The back of a robot's elbow is open so that a service engineer can reach the motor plugs. We need a lid for it that keeps out dust and splashes and continues the elbow's rounded shape.

Datum: the crossing of elbow and forearm axes; X forward, Y left, Z up, mm. The housing ends at X −150 in a flat face. Its outline runs from Y −158 to 98 and Z ±90, with full, rounded corners (a superellipse of exponent 4.3). A rubber gasket, 1.2 thick when squeezed, lies between. The housing has four M5 threads at Y/Z −90/±77 and 40/±75. Cables inside bend back to X −175, between Y −40 and 70.

It carries no load beyond the gasket's pressure and knocks from people. It comes off from behind with a hex key. We build 100 a year.

The shape is a shallow bowl, curved both ways, which sheet metal could only follow with forming tools. For 100 a year I sand-cast it in A356 over one core, with a 5 mm wall.

It starts with the housing's outline and draws in smoothly to X −205. The inside ends at X −200, or −201.2 on the gasket, 26 mm behind the outermost cables. Milling is kept to the rim and screw seats, since nothing else mates.

The four screws lie close to the upper and lower walls. Round each I leave a solid post, 30 mm across, and sink the head's seat to 10 mm from the rim. From there an open flute runs out to the back, so a straight key reaches the screw and the mould still draws. The post also carries the clamping force straight to the gasket without bending the wall.

The flutes set the posts' width, since they widen outward beside the seats. Where post and wall meet inside, posts 26 mm across would leave only about 2 mm of metal at the screws at Y 40 and 3 mm at those at Y −90, and a slightly shifted core could open a leak there. At 30 mm across they leave over 4 mm.

The part in build123d (millimetres):

```python
"""Rear cover, in the brief's axes but drawn with its rim at X -150; when fitted, the gasket sets it 1.2 further back."""

import math
from bisect import bisect
from functools import cache
from itertools import accumulate
from build123d import *

PITCH = {3: 0.5, 4: 0.7, 5: 0.8, 6: 1, 8: 1.25, 10: 1.5, 12: 1.75, 16: 2}
CLEAR = {3: 3.4, 4: 4.5, 5: 5.5, 6: 6.6, 8: 9, 10: 11, 12: 13.5, 16: 18}
SPOT_FACE = 3
HOLE_TABLE = []  # the holes of the pieces built so far, as a drawing lists them


def polar(radius, angle, about=(0, 0)):
    return about[0] + radius * math.cos(math.radians(angle)), about[1] + radius * math.sin(math.radians(angle))


def heading(a, b):
    return math.degrees(math.atan2(b[1] - a[1], b[0] - a[0]))


def turned(profile, on=Plane.XY, mode=Mode.ADD):
    """Revolves a half section (radius, height) about the plane's normal."""
    with BuildSketch(Plane(on.origin, on.x_dir, -on.y_dir)) as half:
        with BuildLine():
            Polyline(*profile, close=True)
        make_face()
    revolve(half.sketch, Axis(on.origin, on.z_dir), mode=mode)


def prism(outline, start, end, on=Plane.XY, taper=0, mode=Mode.ADD):
    """Extrudes an outline between two heights over a plane; it narrows toward the end by the taper."""
    with BuildPart(mode=Mode.PRIVATE) as body:
        with BuildSketch():
            add(outline)
        extrude(amount=abs(end - start), taper=taper)
    solids = [solid if end > start else solid.mirror(Plane.XY) for solid in body.solids()]
    add([on.offset(start).location * solid for solid in solids], mode=mode)


def rounds(points, diameter, start, end, on=Plane.XY, draft=0, mode=Mode.ADD):
    """Round bosses between two heights over a plane."""
    radius = diameter / 2
    with BuildPart(mode=Mode.PRIVATE) as boss:
        turned([(0, start), (radius, start), (radius - abs(end - start) * math.tan(math.radians(draft)), end), (0, end)])
    add([on.location * Pos(*p) * boss.part.solid() for p in points], mode=mode)


def bores(points, diameter, start, end, on=Plane.XY):
    rounds(points, diameter, start, end, on, mode=Mode.SUBTRACT)


def block(xs, ys, zs, mode=Mode.ADD):
    with Locations([(sum(xs) / 2, sum(ys) / 2, sum(zs) / 2)]):
        Box(*(abs(b - a) for a, b in (xs, ys, zs)), mode=mode)


def drilled(points, d, start, end, on=Plane.XY, tap=0, thread=0, head=0, seat=None, blind=False, ream=False, pitch=0):
    """Holes from one height over a plane to another; a counterbore of the head's diameter ends at the height of the seat."""
    way, depth = math.copysign(1, end - start), abs(end - start)
    wide, sunk = (tap, thread) if tap else (head, abs(seat - start)) if head else (d, depth)
    section = [(0, 0), (wide / 2, 0), (wide / 2, sunk), (d / 2, sunk), (d / 2, depth)] if sunk < depth else [(0, 0), (wide / 2, 0), (wide / 2, depth)]
    with BuildPart(mode=Mode.PRIVATE) as drill:
        turned([(r, start + way * z) for r, z in [*section, (0, depth + 0.3 * d * blind)]])
    add([on.location * Pos(*p) * drill.part.solid() for p in points], mode=Mode.SUBTRACT)
    for p in points:
        HOLE_TABLE.append(dict(at=tuple(on.from_local_coords((*p, start))), along=tuple(on.z_dir * way), d=d, depth=depth,
                               tap=tap, pitch=pitch or PITCH.get(tap, 0), thread=thread, head=head, sunk=sunk, blind=blind, ream=ream))


def band_normal(a, b):
    """The heading in which a band faces between two circles (x, y, radius)."""
    return heading(a, b) - math.degrees(math.acos((a[2] - b[2]) / math.dist(a[:2], b[:2])))


def hull(circles, grow=0):
    """The face inside a band drawn round circles (x, y, radius)."""
    ring = []
    for degree in range(360):
        nx, ny = polar(1, degree + 0.5)
        x, y, r = max(circles, key=lambda c: c[0] * nx + c[1] * ny + c[2])
        if ring[-1:] != [(x, y, r + grow)]:
            ring.append((x, y, r + grow))
    ring = ring[:-1] if ring[0] == ring[-1] else ring
    pairs = list(zip(ring, ring[1:] + ring[:1]))
    normals = [band_normal(a, b) for a, b in pairs]
    edges = []
    for (a, b), before, after in zip(pairs, normals[-1:] + normals, normals):
        edges.append(Edge.make_three_point_arc(*(polar(a[2], t, a) for t in (before, before + (after - before) % 360 / 2, after))))
        edges.append(Edge.make_line(polar(a[2], after, a), polar(b[2], after, b)))
    return Face(Wire(edges))


def cross_section(x, y0, y1, half_height, fullness, draft):
    """The outline across X of a flowing link: fullness 2 is an ellipse, 6 nearly square. Both halves lean in from Z = 0."""
    y, half, lean, edges = (y0 + y1) / 2, (y1 - y0) / 2, half_height * math.tan(math.radians(draft)), []
    for high in (half_height, -half_height):
        turns = [k * math.pi / 400 for k in range(401)]
        rise = [math.sin(t) ** (2 / fullness) if 0 < k < 400 else 0 for k, t in enumerate(turns)]
        fine = [Vector(x, y + (half - lean * r) * math.copysign(abs(math.cos(t)) ** (2 / fullness), math.cos(t)), high * r) for t, r in zip(turns, rise)]
        run = [0, *accumulate((b - a).length for a, b in zip(fine, fine[1:]))]
        spots = [(bisect(run, s := run[-1] * k / 12) - 1, s) for k in range(1, 12)]
        points = [fine[0], *(fine[i] + (fine[i + 1] - fine[i]) * ((s - run[i]) / (run[i + 1] - run[i])) for i, s in spots), fine[-1]]
        ways = [Vector(0, -lean, way * high).normalized() * (run[-1] / 12) for way in (1, -1)]
        edges.append(Edge.make_spline(points, ways, parameters=list(range(13)), scale=False))
    return Wire(edges)


def row_at(rows, x):
    """The row at x, on curves that pass through the given rows and never overshoot them."""
    rates = [[(v - u) / (b[0] - a[0]) for u, v in zip(a, b)] for a, b in zip(rows, rows[1:])]
    slopes = [rates[0], *([2 * p * q / (p + q) if p * q > 0 else 0 for p, q in zip(a, b)] for a, b in zip(rates, rates[1:])), rates[-1]]
    k = min(max(bisect([r[0] for r in rows], x) - 1, 0), len(rates) - 1)
    h = rows[k + 1][0] - rows[k][0]
    t = (x - rows[k][0]) / h
    return [(1 + 2 * t) * (1 - t) ** 2 * a + t * (1 - t) ** 2 * h * p + t * t * (3 - 2 * t) * b + t * t * (t - 1) * h * q
            for a, b, p, q in zip(rows[k], rows[k + 1], slopes[k], slopes[k + 1])]


@cache
def skin(rows, wall=0, count=24, draft=1.5):
    """A smooth solid along X through rows (x, right, left, half height, fullness); with a wall, the room inside it."""
    first, last, sections = rows[0][0], rows[-1][0], []
    for k in range(count):
        share = k / (count - 1)
        x = first + (last - first) * (0.25 * share + 0.75 * (1 - math.cos(math.pi * share)) / 2)
        row, ahead = row_at(rows, x), row_at(rows, x + 0.1)
        right, left, top = (wall * math.hypot(1, (ahead[i] - row[i]) / 0.1) for i in (1, 2, 3))
        sections.append(cross_section(x, row[1] + right, row[2] - left, row[3] - top, row[4], draft))
    return Solid.make_loft(sections)


def slice_x(start, end):
    block((start, end), (-500, 500), (-500, 500), Mode.INTERSECT)


ELBOW_ROWS = ((-205, -118, 62, 52, 3.4), (-196, -136, 78, 69, 3.6), (-175, -151, 91, 83, 4), (-150, -158, 98, 90, 4.3), (-60, -166, 106, 100, 4.5),
              (50, -168, 108, 101, 4.5), (134, -167, 106, 97, 4.5), (205, -160, 97, 88, 4.3), (232, -153, 90, 82, 4), (245, -143, 81, 76, 3.6))
ALONG = Plane.YZ
ELBOW_REAR = -150
ELBOW_WALL = 5
REAR_SCREWS = [(-90, 77), (-90, -77), (40, 75), (40, -75)]
REAR_SEAT = -160


def scallop(screw):
    """The cast flute that leads a screw's head to its seat."""
    return hull([(*screw, 7), (*polar(22, heading((max(-100, min(screw[0], 20)), 0), screw), screw), 13)])


def scallops(screws, seat, end):
    for screw in screws:
        prism(scallop(screw), seat, end, ALONG, -1.5, Mode.SUBTRACT)


def rear_cover_outside(stock=0):
    with BuildPart() as cover:
        add(skin(ELBOW_ROWS))
        slice_x(-300, ELBOW_REAR + stock)
        scallops(REAR_SCREWS, REAR_SEAT - stock, -210)
    return cover.part


def rear_cover_room(stock=0):
    with BuildPart() as room:
        add(skin(ELBOW_ROWS, ELBOW_WALL))
        slice_x(ELBOW_ROWS[0][0] + ELBOW_WALL, ELBOW_REAR + stock + 1)
        bores(REAR_SCREWS, 30, -210, -140, ALONG)  # posts wide enough to leave over 4 mm beside the flutes
    return room.part


with BuildPart() as cover:
    add(rear_cover_outside())
    add(rear_cover_room(), mode=Mode.SUBTRACT)
    drilled(REAR_SCREWS, CLEAR[5], ELBOW_REAR, REAR_SEAT - SPOT_FACE, ALONG)

result = cover.part
```
